A pilot camera hangs under each end of a spraying drone, looking outward. This bracket holds it.

Take the underside of the plastic tray as z = 0 and the camera's flat back as y = 0, with y toward the view. The tray is 2.5 mm thick and has two 4.5 mm holes at x ±7, y 14, for M4 bolts. The camera's centre is at z −51.5. Its back has two M3 threads, 6 mm deep, at x ±30 on that height. Its case is 100 mm wide, 44 high and 44 deep, with rounded ends, and weighs 106 g. The cable comes from behind and enters the camera's back at x 22, z −38.5.

Expect 3 g in landings, constant rotor vibration, rain and chemicals. We need 800 a year.

A light camera on two screws needs only a bent strip: 2 mm 5052-H32, laser-cut and folded once. This alloy takes a 2 mm inside radius without cracking.

The upright is 28 mm wide and ends in an 84 × 18 mm crosspiece with round ends, which carries the two 3.4 mm holes at ±30 mm. The crosspiece stays well inside the camera's 100 × 44 mm back, so it doesn't show from the front.

The foot turns forward over the camera. Its two bolts therefore sit above the load, and the lever to the upright is only about 23 mm in a landing. The worse case is a 3 g shake fore and aft: 3.1 N × 51 mm = 160 N mm on the 19 × 2 mm left beside the bolt holes, or 13 MPa. That leaves plenty for vibration. Tumbling takes off the cut edges, and the bracket is anodised.

The part in build123d (millimetres):

```python
"""Camera bracket, drawn where it sits in the drone: the tray's underside is at z = 474.5, and the camera's flat back at y = 327."""

from collections import namedtuple
from functools import cache
from math import radians, sin, tan
from build123d import *

X, Y, Z = Vector(1, 0, 0), Vector(0, 1, 0), Vector(0, 0, 1)
SIDES = (1, -1)
G_EIGHTH, G_QUARTER = 9.73, 13.16  # pipe threads G1/8 and G1/4
PITCH = {3: 0.5, 4: 0.7, 5: 0.8, 6: 1, 8: 1.25, 10: 1.5, 12: 1.5, G_EIGHTH: 0.907, G_QUARTER: 1.337}  # M12 is the fine one
CLEAR = {3: 3.4, 4: 4.5, 5: 5.5, 6: 6.6, 8: 8.4}
Bore = namedtuple("Bore", "at along d depth kind", defaults=["through"])  # kind: through, blind, tapped, blind tapped, reamed, blind reamed


def oblong(w, h, r=0, x=0, y=0):
    return [(x + i * w / 2, y + j * h / 2, r) for i, j in ((1, -1), (1, 1), (-1, 1), (-1, -1))]


ARM_Z = 512
BEAM_W = 30
BEAM_H = 70
BEAM_WALL = 4
BEAM_X = 159
BEAM_IN, BEAM_OUT = BEAM_X - BEAM_W / 2, BEAM_X + BEAM_W / 2
DECK_LO, DECK_HI = ARM_Z - BEAM_H / 2, ARM_Z + BEAM_H / 2
WALL = 2.5
TRAY_FLOOR, BOSS_TOP = DECK_LO - WALL, 492
SPONGE_T = 4
HOSE_PITCH = 15
LEAD_PITCH = 8
_x, _y = LEAD_PITCH / 2, HOSE_PITCH / 2
BOARD_T = 2
BUS_T = 3
TANK_Y = -36
OUTLET_Z = 145
OUTLET_Y = -92
LID_L = 174
LATCH_PIN = (-LID_L / 2 - 5, 729)
CRADLE_Z = 308
CRADLE_T = 2
GUIDE_T = 12
GUIDE_Z = (330, 540)
PLUG_Y = 262
PLUG_SIZE = (100, 22)
RACK_T = 3
RACK_Y = (-284, -216)
RACK_GAP = 15
RACK_TOP = TRAY_FLOOR - RACK_GAP
CAMERA_Y, CAMERA_Z, CAMERA_SCREW, MOUNT_T, MOUNT_SCREWS = 327, 423, 30, 2, [(-7, 341), (7, 341)]
RADAR_FACE = 12.5


def neighbours(points):
    return zip(points[-1:] + points[:-1], points, points[1:] + points[:1])


def area(points):
    return sum(b[0] * c[1] - c[0] * b[1] for _, b, c in neighbours(points)) / 2


def rounding(a, b, c):
    """The start, middle and end of the arc at the corner b, or the corner itself if it has no radius."""
    p, r = Vector(*b[:2]), b[2] if len(b) > 2 else 0
    u, v = (Vector(*a[:2]) - p).normalized(), (Vector(*c[:2]) - p).normalized()
    half = radians(u.get_angle(v)) / 2
    return (p + u * (r / tan(half)), p + (u + v).normalized() * (r / sin(half) - r), p + v * (r / tan(half))) if r > 0 else (p,)


def outline(points):
    """A face through the corners (x, y) or (x, y, radius)."""
    corners = [rounding(*three) for three in neighbours(list(points if area(points) > 0 else points[::-1]))]
    edges = []
    for _, here, after in neighbours(corners):
        edges += [Edge.make_three_point_arc(*here)] if len(here) == 3 else []
        edges += [Edge.make_line(here[-1], after[0])] if (here[-1] - after[0]).length > 1e-6 else []
    return Face(Wire(edges))


def strip(path, t, radius=None):
    """The section of a bent sheet along its middle line; the inner radius is one thickness unless given."""
    radius = radius or t
    ways = [Vector(b[0] - a[0], b[1] - a[1]).normalized() for a, b in zip(path, path[1:])]
    sides = {1: [], -1: []}
    for p, u, v in zip(path, ways[:1] + ways, ways + ways[-1:]):
        turn = u.cross(v).Z
        for side in SIDES:
            q = Vector(*p) + Z.cross(u + v) * (side * t / 2 / (1 + u.dot(v)))
            sides[side].append((q.X, q.Y, 0 if abs(turn) < 1e-9 else radius if turn * side > 0 else radius + t))
    return outline(sides[1] + sides[-1][::-1])


FRONT = Plane((0, 0, 0), x_dir=X, z_dir=-Y)  # sketch x, z; heights run toward -y


def prism(sketch, low, high, plane=Plane.XY, mode=Mode.ADD):
    """Extrudes a face, or a list of corners, between two heights over a plane."""
    face = outline(sketch) if isinstance(sketch, list) else sketch
    return extrude(plane.offset(low) * face, high - low, dir=plane.z_dir, mode=mode)


def drill(bores):
    """Holes from their mouths; a blind thread has its pilot three pitches deeper."""
    tools = []
    for b in bores:
        at, lead = Vector(b.at), 0 if "blind" in b.kind else 1
        tools.append(Solid.make_cylinder(b.d / 2, b.depth + 1 + lead, Plane(at - b.along, z_dir=b.along)))
        if b.kind == "blind tapped":
            tools[-1] += Solid.make_cylinder((b.d - PITCH[b.d]) / 2, b.depth + 3 * PITCH[b.d], Plane(at, z_dir=b.along))
    add(tools, mode=Mode.SUBTRACT)


def bar_slot(length, width, x=0, y=0):
    return oblong(length, width, min(length, width) / 2, x, y)


_x, _z = BEAM_OUT - BEAM_WALL, DECK_HI + SPONGE_T
BOARD_TOP = BOSS_TOP + BOARD_T
_y, _z = PLUG_Y + PLUG_SIZE[1] / 2 + BUS_T / 2, BOARD_TOP + BUS_T / 2
_y, _z = LATCH_PIN
ELBOW_OUT = 26
ELBOW_REACH = 14
_y, _z = TANK_Y + OUTLET_Y - ELBOW_OUT, OUTLET_Z + ELBOW_REACH
_x, _z = BEAM_IN - CRADLE_T / 2, CRADLE_Z - CRADLE_T / 2
_z = GUIDE_Z[1] + GUIDE_T / 2
_y, _z = (RACK_Y[0] + RACK_T / 2, RACK_Y[1] - RACK_T / 2), RACK_TOP - RACK_T / 2
_y, _z = CAMERA_Y - MOUNT_T / 2, TRAY_FLOOR - MOUNT_T / 2
MOUNT_PATH = [(_y + 24, _z), (_y, _z), (_y, CAMERA_Z - 9)]
MOUNT_BORES = [Bore((x, y, TRAY_FLOOR - MOUNT_T), Z, CLEAR[4], MOUNT_T) for x, y in MOUNT_SCREWS]
MOUNT_CAMERA = [Bore((side * CAMERA_SCREW, CAMERA_Y - MOUNT_T, CAMERA_Z), Y, CLEAR[3], MOUNT_T) for side in SIDES]


@cache
def make_camera_bracket():
    with BuildPart() as part:
        prism(strip(MOUNT_PATH, MOUNT_T), -14, 14, Plane.YZ)
        prism(bar_slot(84, 18, 0, CAMERA_Z), -CAMERA_Y, MOUNT_T - CAMERA_Y, FRONT)
        drill(MOUNT_BORES + MOUNT_CAMERA)
    return part.part


_y = RADAR_FACE + MOUNT_T / 2

result = make_camera_bracket()
```
